The hand controls of a guitar floor processor sit on a black steel top. They need a bright, flat ground that sets them apart and withstands hands, shoes and stage dirt.

Datum: x from the top's mid-length, to the left as the player sees it, y rearward, in mm.
- Control shafts come through 13 mm openings in the steel at (−165+32k, 70) for k = 0 to 7, at (135, 25), (165, 25), (195, 25), (225, 25) and at (252, 69). Leave these openings clear, since the controls slide in them during assembly.
- A display opening of 85 x 56 mm is centred at (180, 69). A flat window stands over it on this part, held by M3 screws at (±47.5, ±24) from that centre.
- Handle legs of 10 mm diameter stand at y = 2.
- A rocking pedal's edge passes at x = −200.
- The steel ends at x = 274.5 and starts to bend down at y = 112.
- Yearly need: 20,000.

This is a covering with no load of its own, so thin sheet will do: 0.5 mm aluminium 5052, brushed and anodised, glued to the steel. It raises the window by only half a millimetre.

The outline follows the room. It starts at y = 8, which is 1 mm behind the handle legs, and ends at y = 112, where the steel stops being flat; any further and the edge would lift off the bend. From x = −190 to 268 it stays 10 mm clear of the pedal and 6.5 mm inside the end of the top. The corners have a 4 mm radius.

The control and display openings repeat those in the steel, so nothing narrows the path of the sliding controls. The window's screws get 3.6 mm clearance holes. A compound die cuts outline and openings in one stroke, which keeps all of them true to each other.

The part in FreeCAD (millimetres):

```python
"""Fascia. x and y are the brief's; z points down, from the visible face at 0 to the glued face at 0.5."""

import FreeCAD as App
import Part
from FreeCAD import Vector

POTS = [(-165 + 32 * k, 70) for k in range(8)]
DISPLAY_X = 180
DISPLAY_Y = 69
ENCODERS = [(DISPLAY_X - 45 + 30 * k, 25) for k in range(4)] + [(DISPLAY_X + 72, DISPLAY_Y)]
KNOB_HOLE = 13
DISPLAY_CUT = (85, 56)
WINDOW_SCREWS, WINDOW_HOLE = [(x, y) for x in (-47.5, 47.5) for y in (-24, 24)], 3.6
FASCIA_BOX, FASCIA_R, FASCIA_T = (-190, 8, 268, 112), 4, 0.5

WINDOW_TAPS = [(DISPLAY_X + x, DISPLAY_Y + y) for x, y in WINDOW_SCREWS]


def rounded_plate(x, y, length, width, radius):
    plate = Part.makeBox(length, width, FASCIA_T, Vector(x, y, 0))
    upright = [e for e in plate.Edges if e.BoundBox.ZLength > FASCIA_T / 2]
    return plate.makeFillet(radius, upright)


# repeats the display opening in the steel
display_window = rounded_plate(
    DISPLAY_X - DISPLAY_CUT[0] / 2, DISPLAY_Y - DISPLAY_CUT[1] / 2, *DISPLAY_CUT, 1
)

x0, y0, x1, y1 = FASCIA_BOX
fascia = rounded_plate(x0, y0, x1 - x0, y1 - y0, FASCIA_R)

holes = [Part.makeCylinder(KNOB_HOLE / 2, FASCIA_T + 2, Vector(x, y, -1)) for x, y in POTS + ENCODERS]
holes += [Part.makeCylinder(WINDOW_HOLE / 2, FASCIA_T + 2, Vector(x, y, -1)) for x, y in WINDOW_TAPS]
fascia = fascia.cut(holes).cut(display_window)

result = fascia
Part.show(result)
```
